Design the threaded anchor that ties a stiff hand frame to a soft silicone socket. Four are used in each prosthesis, 160 a year.

Heights are from the wearer's skin. The silicone wall is about 4.5 mm thick here and is cured round the anchor. A steel spacer, 6 mm outside, 4.3 mm bore and 3 mm long, stands on the anchor's outer end at 4.2 mm. An M4 x 6 screw passes through the spacer into the anchor. The anchor must not touch the skin.

Load: 50 N on a fingertip acts 155 mm ahead of the anchors, over the 40 mm between the one in the palm and the three on the back. Allow 200 N along the skin on any one. Sweat reaches it.

Silicone is weak, so 200 N has to be spread over a wide face. I turn the anchor from 316 stainless, for the sweat, with a flange 18 mm across and only 0.6 mm thick, which keeps it within the wall. Six holes of 3.5 mm on a 6 mm radius let the silicone grow through and lock the flange.

Both faces of the flange together offer about 353 mm² to the primed bond, so 200 N shears it with 0.57 MPa, before the silicone in the holes helps.

The boss is 6 mm across, like the spacer that it carries, and the whole anchor is 3.4 mm high. That leaves 0.8 mm of silicone between flange and skin. The M4 thread runs right through; the screw engages it by 3 mm and stops 0.4 mm short of the silicone.

CAD program (CadQuery, mm):

```python
"""Anchor. z = 0 is the flange's face toward the skin, 0.8 mm above the skin; z points outward."""

import cadquery as cq

ANCHOR_D, ANCHOR_FLANGE_D, ANCHOR_FLANGE, ANCHOR_H, ANCHOR_THREAD = 6, 18, 0.6, 3.4, 4
ANCHOR_KEYS = 6
ANCHOR_KEY_D = 3.5
ANCHOR_KEY_R = 6


def anchor_body(height):
    flange = (
        cq.Workplane("XY")
        .circle(ANCHOR_FLANGE_D / 2)
        .polarArray(ANCHOR_KEY_R, 0, 360, ANCHOR_KEYS)
        .circle(ANCHOR_KEY_D / 2)
        .extrude(ANCHOR_FLANGE)
    )
    return flange.union(cq.Workplane("XY").circle(ANCHOR_D / 2).extrude(height))


# primed and cured in; its outer end stays bare for the spacer
anchor = anchor_body(ANCHOR_H).cut(
    cq.Workplane("XY").circle(ANCHOR_THREAD / 2).extrude(ANCHOR_H)
)

result = anchor
```
